- Guides the 5 mm sensor cable of one fork where it comes down from a pulley to a lift truck's fork carriage.
- Datum: the rear face of the carriage's upper fork bar, and the cable's line, which hangs 104 mm behind that face.
- The part is carried by the bar, whose rear face is 84 mm high.
- A mast tube stands inboard of the cable. Its outer side is 14.5 mm from the cable's line, or 11.5 mm where a 3 mm doubler is welded on it, and it starts 104 mm behind the bar. The carriage travels 850 mm along it.
- A small post, 12 x 8 mm, stands on top of the part, its front face 8 mm from the bar, and holds the spare loop.
- Load: 100 N at the cable, from a snag or a hand.
- One for each fork, left and right: 60 a year.

The arm must be slim at the cable, where the mast tube slides past, and strong at the bar. So it tapers: 40 mm wide at the root, 16 mm at the tip, 114 mm long. Beside the eye it is about 9 mm wide to each side, which leaves 2.4 mm to the tube's doubler.

It is 8 mm S355 plate, laid flat and welded to the bar's rear face. A 100 N snag bends the root with 10.4 N·m; 10,400 / (40 × 8² / 6) = 24 MPa.

The cable passes through a drilled 7 mm eye, 10 mm from the tip. Sharp edges would chafe the cable, so both are countersunk to 9 mm before the arm is painted. The tip's corners are rounded to 6 mm.

The outline is symmetrical, so the same piece serves both forks. It is laser cut, drilled, countersunk and painted.

The model, in build123d:

```python
"""Cable arm. X runs forward from the truck's rear axle: the bar's rear face is at X = 1988, the cable's line at X = 1884, Y = 0. Z = 0 is the arm's underside."""

from build123d import *

WALL = 8
PULLEY = (1860, 2149)
PULLEY_R = 24
BAR_X = 1988
CUT = Mode.SUBTRACT


def contour(*corners, mode=Mode.ADD):
    """A polygon in the current sketch; a third number rounds that corner."""
    face = Face(Wire.make_polygon([corner[:2] for corner in corners]))
    for x, y, *radius in corners:
        if radius:
            face = face.fillet_2d(radius[0], [face.vertices().sort_by_distance((x, y, 0))[0]])
    add(face, mode=mode)


def holes(diameter, middles):
    with Locations(*middles):
        Circle(diameter / 2, mode=CUT)


eye = PULLEY[0] + PULLEY_R
with BuildPart() as arm:
    with BuildSketch():
        contour((eye - 10, -8, 6), (BAR_X, -20), (BAR_X, 20), (eye - 10, 8, 6))
        holes(7, [(eye, 0)])
    extrude(amount=WALL)
    chamfer(arm.edges().filter_by(GeomType.CIRCLE).sort_by(SortBy.RADIUS)[:2], 1)  # countersinks both edges of the eye, which would chafe the cable

result = arm.part
```
